On the front of a mains drive, two copper ring lugs are screwed down as protective earth. This part lies between them and the drive's aluminium earth bar.

- The bar's milled face lies 1.4 mm behind the front face of the plastic cover.
- The cover's opening is 21.8 × 10.8 mm.
- Two M4 threads in the bar, 10 mm apart along the opening and centred in it. The screws have 9 mm washers.
- The lugs must lie flat and must not touch the cover.
- It carries fault current, and must keep good contact in cabinet air for years.
- 20,000 a year.

Copper pressed on bare aluminium corrodes, and a lug sunk in the opening would rest on the cover's edge. A tin-plated steel plate solves both. Nickel wouldn't do: it is about as noble as copper, so the aluminium under it could corrode much as under a bare lug, and the earth contact with it. Tin lies between copper and aluminium.

It is 2 mm thick, so on a bar 1.4 mm deep its face stands 0.6 mm proud of the cover and the lug lies flat. At 21 × 10 mm it drops into the opening with 0.4 mm of play all round. Two 4.5 mm holes, 10 mm apart, clear the M4 screws and leave 2.75 mm of steel beside them.

DC01 strip is pierced, then blanked in a progressive die, tumbled to take off the burr, and tin-plated last, so that the cut edges are covered too. The corners have a 1 mm radius.

The part in CadQuery (millimetres):

```python
"""Earth plate. The tin-plated face between the earth leads' copper lugs and the aluminium bar. It stands proud of the cover, so that a lug lies flat.
The middle of the cover's opening is at x 50.5, y 9.5, counted from the drive's lower left corner; z = 0 lies on the bar."""

import cadquery as cq

CLEAR = {2: 2.4, 3: 3.4, 4: 4.5, 5: 5.5, 6: 6.6}  # clearance holes
EARTH_LEFT, EARTH_RIGHT, EARTH_Z, EARTH_H, EARTH_T = 40, 61, 9.5, 10, 2
EARTH_SCREWS = [((EARTH_LEFT + EARTH_RIGHT) / 2 + way * 5, EARTH_Z) for way in (-1, 1)]

plate = (
    cq.Workplane("XY")
    .center((EARTH_LEFT + EARTH_RIGHT) / 2, EARTH_Z)
    .rect(EARTH_RIGHT - EARTH_LEFT, EARTH_H)
    .extrude(EARTH_T)
    .edges("|Z")
    .fillet(1)
)
screw_holes = cq.Workplane("XY").pushPoints(EARTH_SCREWS).circle(CLEAR[4] / 2).extrude(EARTH_T)

result = plate.cut(screw_holes)
```
